Behind a servo motor's housing, this part carries the rear bearing and encloses a tachometer. Measured rearward from the housing's end face: the housing is 139 mm square, its corners notched for the mounting bolts to leave arms 92 mm wide, and has a 123 mm bore and eight M6 threads at 61.5 / 35.5 mm and 35.5 / 61.5 mm from the axis. A 6205 bearing (52 x 15) lies from -17 to -2 mm and must slide, pushed forward by a 100 N wave spring 2.4 mm high; it carries 320 N radially. A tachometer carrier, 86 mm in diameter, starts at 6.5 mm, ends at 42 mm, turns for timing and is held by three M3 clamps at 46.6 mm radius, seated at 8 mm. An M23 receptacle (26 mm flange, M2.5 screws 19.8 mm square) sits at 34 mm, 20° off the top. The hub set screw at 31.75 mm must be reachable from outside. At 62 mm a drum follows, with a 112 mm spigot 6.8 mm long and four M5 screws at 49.5 mm radius on the diagonals. Coolant must stay out. Yearly need: 2,000.

Bearing and tachometer need a common axis, so I join plate, bearing hub and drum in one A356 gravity die casting and turn the seats from both sides. A separate drum would add a joint to seal.

The bearing seat is bored to 52.016 mm so that the outer ring can slide, and ends in a floor for the spring. The hub has 7 mm of wall and six ribs. The web is 8.5 mm thick, and the 86 mm register, in which the carrier turns, is cut 2 mm deep into its rear face; three spot-faced, threaded holes take the clamps.

The plate is 6.5 mm thick. The collar behind it has a radius of 64.6 mm, which leaves 1.4 mm beside the M6 heads. The receptacle gets a milled flat 28 mm wide, with blind threads. Its 20 mm hole spans 24 to 44 mm, so a key reaches the set screw before the carrier, which then covers it, and the receptacle go on, and no second hole is needed. A second flat stays blank.

The rear recess is 7 mm deep, with a 20° mouth that eases the next spigot's O-ring in.

The model, in build123d:

```python
"""Rear shield.

z = 0 is the housing's end face, z points to the rear and +y is up.
Only REAR_BEARING_AT, REAR_SEAT_END and SHIELD_AT are measured from the motor's mounting face, at its front.
"""

import math
from build123d import *

DRAFT = 1.5  # degrees, gravity die castings
STOCK, CAST_ROUND = 1, 1.5  # on their machined faces; in their inside corners
LEAD_IN = 0.5
SPIGOT_PLAY = 0.06  # on the diameter, taken off the spigot
GROOVE_DEEP = 1.6
GROOVE_WIDE = 2.7
RAMP, RAMP_LONG = 0.8, 2.2  # the 20 degree mouth of a bore that takes an O-ring
CLEAR = {2.5: 2.7, 3: 3.4, 4: 4.5, 5: 5.5, 6: 6.6}  # clearance holes
PITCH = {2.5: 0.45, 3: 0.5, 4: 0.7, 5: 0.8, 6: 1, 8: 1.25}
TAP_DRILL = {2.5: 2.05, 3: 2.5, 4: 3.3, 5: 4.2, 6: 5, 8: 6.8}
DRILL_ON = 2  # pitches of drilled hole under a blind thread
POINT = 140  # drill point
FLANGE_THICK = 18
RIB_THICK = 5
SPIGOT_LONG, SPIGOT_WALL = 8, 6.5
TIE = 6
TIE_OUT = 61.5
TIE_SIDE = 35.5
HOUSING, HOUSING_LONG, ARM, NOTCH = 139, 164, 92, 10
FIN_GROOVE = 3.7
FIN_ROUND = 0.7
REAR_SEAT = 123
REAR_BEARING, REAR_BEARING_AT = (25, 52, 15), 165  # 6205, the sliding bearing
WAVE_HIGH = 2.4
SHIELD_AT = FLANGE_THICK + HOUSING_LONG
SHIELD_PLATE, SHIELD_LONG = 6.5, 62
SHIELD_COLLAR, SHIELD_COLLAR_END = 64.6, 17
DRUM_STEPS = ((64.2, 17), (63.6, 39), (63, 39), (62.5, 58))
SHIELD_LIP = 61.3
PAD_ANGLES, PAD_WIDE, PAD_RADIUS, PAD_END = (70, 110), 28, 63.5, 55
SIGNAL_AT = 34  # the receptacle stands on the first pad; the second is blank
SHIELD_INNER, SHIELD_WEB = 54.8, 8.5
REAR_HUB, REAR_HUB_LONG, SHAFT_HOLE, SHIELD_RIBS = 33, 19, 42, 6
REGISTER, REGISTER_FLOOR, CLAMP_SEAT, CLAMP_SPOT = 86, 6.5, 8, 14
DRUM_SEAT, DRUM_SEAT_DEEP = 112, 7
LONG_SCREW = 5
LONG_SCREW_RADIUS = 49.5
LONG_THREAD_DEEP = 12
BOSS = 5
CLAMP_SLEEVE = 6.6
CLAMP_GAP = 0.3
TACHO_CLAMP_ANGLES = (90, 210, 330)
SIGNAL_HOLES = 19.8
SIGNAL_SCREW = 2.5
SIGNAL_THREAD_DEEP = 4.5
SIGNAL_HOLE = 20


def polar(radius, angle):
    return radius * math.cos(math.radians(angle)), radius * math.sin(math.radians(angle))


def circle_of(radius, angles):
    return [polar(radius, angle) for angle in angles]


def square_of(x, y):
    return [(x, y), (-x, y), (-x, -y), (x, -y)]


def lean(depth, angle=DRAFT):
    return depth * math.tan(math.radians(angle))


def radial(angle, radius, z):
    """A place whose z points away from the motor's axis."""
    return Rot(0, 0, angle) * Pos(radius, 0, z) * Rot(0, 90, 0)


DIAGONALS = (45, 135, 225, 315)
TIE_PLACES = square_of(TIE_OUT, TIE_SIDE) + square_of(TIE_SIDE, TIE_OUT)
LONG_SCREW_PLACES = circle_of(LONG_SCREW_RADIUS, DIAGONALS)
TACHO_CLAMP_PLACES = circle_of((REGISTER + CLAMP_SLEEVE) / 2 + CLAMP_GAP, TACHO_CLAMP_ANGLES)
SIGNAL_SCREW_PLACES = square_of(SIGNAL_HOLES / 2, SIGNAL_HOLES / 2)


def outline(points, plane=Plane.XZ, radius=0):
    """A polygon; a third number at a corner rounds it, and radius rounds all the others."""
    with BuildSketch() as sketch:
        Polygon(*[point[:2] for point in points], align=None)
        corners = [(x, y, own[0] if own else radius) for x, y, *own in points]
        for size in sorted({r for _, _, r in corners} - {0}):
            fillet([v for v in sketch.vertices() if any(r == size and math.dist((x, y), (v.X, v.Y)) < 1e-4 for x, y, r in corners)], size)
    return plane * sketch.sketch


def mirrored(half):
    """The whole of an outline that is symmetric about its first axis."""
    return [*half, *[(x, -y, *rest) for x, y, *rest in reversed(half)]]


def cross(shrink=0, grooves=()):
    """Section of the housing: a square with its corners notched for the mounting bolts."""
    out, arm = HOUSING / 2 - shrink, ARM / 2 - shrink
    half = []
    for middle, deep in grooves:
        low, high = middle - FIN_GROOVE / 2, middle + FIN_GROOVE / 2
        half += [(out, low, FIN_ROUND), (out - deep, low, FIN_ROUND), (out - deep, high, FIN_ROUND), (out, high, FIN_ROUND)]
    half.append((out, arm, FIN_ROUND + 0.3))
    quarter = [*half, (arm, arm, NOTCH + shrink), *[(y, x, r) for x, y, r in reversed(half)]]
    return [(x * c - y * s, x * s + y * c, r) for c, s in ((1, 0), (0, 1), (-1, 0), (0, -1)) for x, y, r in quarter]


def spigot(bore, shoulder, tip, groove_from_tip=2.5):
    """Turned outline of a spigot with its O-ring groove, from the shoulder to the tip."""
    radius, root, way = (bore - SPIGOT_PLAY) / 2, bore / 2 - GROOVE_DEEP, math.copysign(1, tip - shoulder)
    far = tip - way * groove_from_tip
    near = far - way * GROOVE_WIDE
    return [(radius, shoulder), (radius, near), (root, near), (root, far), (radius, far), (radius, tip - way * LEAD_IN), (radius - LEAD_IN, tip)]


def tapped(size, deep):
    """A blind tapped hole that goes down from z = 0, with the drilled hole under it."""
    core, floor = TAP_DRILL[size] / 2, deep + DRILL_ON * PITCH[size]
    with BuildPart() as hole:
        revolve(outline([(0, 1), (size / 2, 1), (size / 2, -deep), (core, -deep), (core, -floor), (0, -floor - lean(core, 90 - POINT / 2))]), Axis.Z)
    return hole.part


def rib(inner, outer, thick, foot, top, outer_top=None, draft=DRAFT):
    """A drafted radial rib along +x, from z = foot to z = top."""
    thin = thick - 2 * lean(abs(top - foot), draft)
    with BuildPart() as blade:
        loft([outline(mirrored([(inner, wide / 2), (end, wide / 2)]), Plane.XY.offset(z))
              for z, wide, end in ((foot, thick, outer), (top, thin, outer_top or outer))], ruled=True)
    return blade.part


REAR_SEAT_END = REAR_BEARING_AT + REAR_BEARING[2]
SHIELD_SPIGOT = spigot(REAR_SEAT, 0, -SPIGOT_LONG)
SPRING_SEAT = REAR_SEAT_END + WAVE_HIGH - SHIELD_AT
SLIDING_SEAT = REAR_BEARING[1] / 2 + 0.008  # H7
SHIELD_BEARING_SEAT = [(SLIDING_SEAT + 1, -REAR_HUB_LONG), (SLIDING_SEAT, 1 - REAR_HUB_LONG), (SLIDING_SEAT, SPRING_SEAT), (SHAFT_HOLE / 2, SPRING_SEAT)]
SHIELD_REGISTER = [(REGISTER / 2, SHIELD_WEB + 1), (REGISTER / 2, REGISTER_FLOOR), (SHAFT_HOLE / 2, REGISTER_FLOOR)]


def drum_seat(end):
    """The recess that takes the next spigot, from its mouth to its floor."""
    return [(DRUM_SEAT / 2 + RAMP, end), (DRUM_SEAT / 2, end - RAMP_LONG), (DRUM_SEAT / 2, end - DRUM_SEAT_DEEP), (LONG_SCREW_RADIUS - BOSS - 2, end - DRUM_SEAT_DEEP)]


def boss(wall, foot, top):
    """A drafted boss for a long screw, along the inside of a drum."""
    with BuildPart() as part:
        with BuildSketch(Plane.XY.offset(foot)):
            with Locations((LONG_SCREW_RADIUS, 0)):
                Circle(BOSS + lean(top - foot, 1))
                Rectangle(wall - LONG_SCREW_RADIUS, 2 * (BOSS + lean(top - foot, 1)), align=(Align.MIN, Align.CENTER))
        extrude(amount=top - foot, taper=1)
    return part.part


def shield_casting():
    """The die parts at the plate's front face."""
    end, tip, hub_end = SHIELD_LONG + STOCK, -SPIGOT_LONG - STOCK, -REAR_HUB_LONG - STOCK
    pocket, seat = REAR_SEAT / 2 - SPIGOT_WALL, REAR_BEARING[1] / 2 - STOCK
    with BuildPart() as casting:
        loft([outline(cross(lean(z + STOCK)), Plane.XY.offset(z)) for z in (-STOCK, SHIELD_PLATE + STOCK)], ruled=True)
        revolve(outline([(0, tip), (REAR_SEAT / 2 + STOCK, tip), (REAR_SEAT / 2 + STOCK + lean(8), -STOCK, CAST_ROUND), (SHIELD_COLLAR + 4, -STOCK),
                         (SHIELD_COLLAR + 4, SHIELD_PLATE + STOCK), (SHIELD_COLLAR + STOCK + lean(10), SHIELD_PLATE + STOCK, CAST_ROUND), (SHIELD_COLLAR + STOCK, SHIELD_COLLAR_END - 0.5),
                         *DRUM_STEPS, (DRUM_STEPS[-1][0] - lean(5), end), (0, end)]), Axis.Z)
        with Locations([Rot(0, 0, angle) for angle in PAD_ANGLES]):
            add(rib(SHIELD_INNER, PAD_RADIUS + STOCK + lean(50, 1), PAD_WIDE + 1, SHIELD_PLATE, PAD_END, PAD_RADIUS + STOCK, 1))
        # the tachometer's room
        revolve(outline([(0, SHIELD_WEB), (SHIELD_INNER - lean(54), SHIELD_WEB, 3), (SHIELD_INNER, end), (0, end)]), Axis.Z, mode=Mode.SUBTRACT)
        with Locations([Rot(0, 0, angle) for angle in DIAGONALS]):
            add(boss(SHIELD_INNER + 3, SHIELD_WEB - 1, SHIELD_LONG - DRUM_SEAT_DEEP + STOCK))
        # pocket, bearing hub and ribs in front
        revolve(outline([(0, tip), (pocket, tip), (pocket - lean(9, 3), 0, 3), (0, 0)]), Axis.Z, mode=Mode.SUBTRACT)
        revolve(outline([(0, 1), (REAR_HUB + 6, 1), (REAR_HUB + 6, 0), (REAR_HUB + lean(20), 0, 3), (REAR_HUB, hub_end), (0, hub_end)]), Axis.Z)
        with PolarLocations(0, SHIELD_RIBS):
            add(rib(REAR_HUB - 2, pocket + 2, RIB_THICK, 1, 1.5 - SPIGOT_LONG))
        revolve(outline([(0, hub_end), (seat, hub_end), (seat - lean(19), SPRING_SEAT - STOCK, CAST_ROUND), (SHAFT_HOLE / 2 - STOCK - lean(10), SPRING_SEAT - STOCK),
                         (SHAFT_HOLE / 2 - STOCK, SHIELD_WEB + 1), (0, SHIELD_WEB + 1)]), Axis.Z, mode=Mode.SUBTRACT)
    return casting.part


SHIELD_OUTSIDE = [(SHIELD_LIP - LEAD_IN, SHIELD_LONG), (SHIELD_LIP, SHIELD_LONG - LEAD_IN), (SHIELD_LIP, DRUM_STEPS[-1][1])]


def receptacle_holes():
    """What a signal receptacle needs under its flange."""
    with BuildPart() as holes:
        with Locations(SIGNAL_SCREW_PLACES):
            add(tapped(SIGNAL_SCREW, SIGNAL_THREAD_DEEP))
        Cylinder(SIGNAL_HOLE / 2, 26)
    return holes.part


between, beyond = REAR_HUB + 4, SHIELD_COLLAR + 6
with BuildPart() as shield:
    add(shield_casting())
    revolve(outline([(HOUSING, 0), *SHIELD_SPIGOT, (between, -SPIGOT_LONG), (between, -REAR_HUB_LONG), *SHIELD_BEARING_SEAT, *SHIELD_REGISTER[::-1],
                     (drum_seat(SHIELD_LONG)[-1][0], SHIELD_WEB + 1), *drum_seat(SHIELD_LONG)[::-1], *SHIELD_OUTSIDE, (beyond, DRUM_STEPS[-1][1]),
                     (beyond, SHIELD_COLLAR_END), (SHIELD_COLLAR, SHIELD_COLLAR_END), (SHIELD_COLLAR, SHIELD_PLATE), (HOUSING, SHIELD_PLATE)]), Axis.Z, mode=Mode.INTERSECT)
    with Locations([Rot(0, 0, angle) * Pos(PAD_RADIUS, 0, SHIELD_COLLAR_END) for angle in PAD_ANGLES]):
        Box(5, PAD_WIDE + 4, SHIELD_LONG, align=(Align.MIN, Align.CENTER, Align.MIN), mode=Mode.SUBTRACT)
    with Locations(radial(PAD_ANGLES[0], PAD_RADIUS, SIGNAL_AT)):
        add(receptacle_holes(), mode=Mode.SUBTRACT)
    with Locations(TIE_PLACES):
        Hole(CLEAR[TIE] / 2, SHIELD_PLATE)
    with Locations([Pos(*place, SHIELD_LONG - DRUM_SEAT_DEEP) for place in LONG_SCREW_PLACES]):
        add(tapped(LONG_SCREW, LONG_THREAD_DEEP), mode=Mode.SUBTRACT)
    with Locations([Pos(*place, CLAMP_SEAT) for place in TACHO_CLAMP_PLACES]):
        Cylinder(CLAMP_SPOT / 2, 10, align=(Align.CENTER, Align.CENTER, Align.MIN), mode=Mode.SUBTRACT)
        Hole(3 / 2, SHIELD_WEB + 1)

result = shield.part
```
